Design the cutter body of an electric planer. It turns at 15,800 rpm and carries two knives.

- The edges run on a 28 mm radius. The nearest fixed lip is 29.4 mm from the axis.
- Shaft: 12 mm, knurled to 12.08 mm over its last 25 mm, pressed in up to a collar. Between the collar and the bearing at the other end there is room for 112 mm of length.
- Each knife is 3.04 mm thick and 29 mm wide, and lies flat 15 mm from the axis. Above it come a 1.52 mm setting plate and a clamp plate rounded to 27 mm radius.
- The setting plate has a folded heel 1.52 mm thick. Its front face is 7.5 mm behind the axis, and it reaches 1.7 mm below the knife's seat.
- Two setting screws, 28 mm either side of centre, stand 0.44 mm out under the knife, 5 to 9 mm ahead of the axis.
- Four M6 bolts per knife, at 28 mm pitch, enter 8.4 mm. Each knife set pulls outward with 7.4 kN.
- 30,000 a year.

Two identical seats half a turn apart keep the body symmetric, which high speed demands. I chose 6061-T6 aluminium: an extrusion turned and reamed in one chucking so that outside and bore run true, cut off behind the turned length at 110 mm, then milled and tapped.

The body is 27 mm in radius, 1 mm inside the edges. Each seat is a flat 15 mm from the axis. A groove 1.59 mm wide and 2 mm deep takes the setting plate's heel with under 0.1 mm of play, so the heel, not friction, stops the setting plate sliding outward. A relief 1.2 mm deep clears the setting screws' tips.

The seat supports the knife to within 4.1 mm of its edge. Ahead of that, a small rounded gullet takes the chip.

The bolt holes run from the seats into the bore, giving 9 mm of thread. Each bolt carries 1.85 kN, about 1,850 / (3.14 x 5 x 8.4) = 14 MPa of shear in the aluminium, before tightening load.

CAD program (CadQuery, mm):

```python
"""Drum."""

import cadquery as cq

DRUM_R = 27
DRUM_L = 110
DRUM_BORE = 12
DRUM_FLAT, DRUM_SHOULDER, DRUM_LIP = 15, -11, 19.5  # the seat gives 32 degrees of rake and 18 of clearance
BOLT_PITCH = 28
BOLTS = 4
SET_HEEL = -7.5
HEEL_GROOVE = (SET_HEEL + 0.03, 1.587, 2)  # front wall, width, depth


def prism(corners):
    """A polygon drawn over the whole length of the drum."""
    return cq.Workplane("XY").polyline(corners).close().extrude(DRUM_L / 2, both=True)


def rect(x0, y0, x1, y1):
    return prism([(x0, y0), (x1, y0), (x1, y1), (x0, y1)])


BOLT_PLACES = [(k - (BOLTS - 1) / 2) * BOLT_PITCH for k in range(BOLTS)]


def drum_section():
    """A round with two knife seats; ahead of each edge a small gullet, in each seat a relief for the setting screws' tips."""
    gullet = prism([(DRUM_LIP, DRUM_FLAT + 1), (DRUM_LIP, 6), (30, 1), (30, DRUM_FLAT + 1)])
    gullet = gullet.edges("|Z").edges("<X").edges("<Y").fillet(5)
    seat = rect(DRUM_SHOULDER, DRUM_FLAT, 40, 40)
    relief = rect(4.2, DRUM_FLAT - 1.2, 11.5, 20).edges("|Z").fillet(0.5)

    section = cq.Workplane("XY").circle(DRUM_R).extrude(DRUM_L / 2, both=True)
    for room in (seat, gullet, relief):
        section = section.cut(room).cut(room.rotate((0, 0, 0), (0, 0, 1), 180))
    return section


wall, width, depth = HEEL_GROOVE
groove = rect(wall - width, DRUM_FLAT - depth, wall, DRUM_FLAT)
bore = cq.Workplane("XY").circle(DRUM_BORE / 2).extrude(DRUM_L / 2, both=True)
bolts = (
    cq.Workplane("XZ")
    .pushPoints([(0, z) for z in BOLT_PLACES])
    .circle(6 / 2)
    .extrude(DRUM_FLAT, both=True)
)

drum = (
    drum_section()
    .cut(bore)
    .cut(groove)
    .cut(groove.rotate((0, 0, 0), (0, 0, 1), 180))
    .cut(bolts)
)

result = drum
```
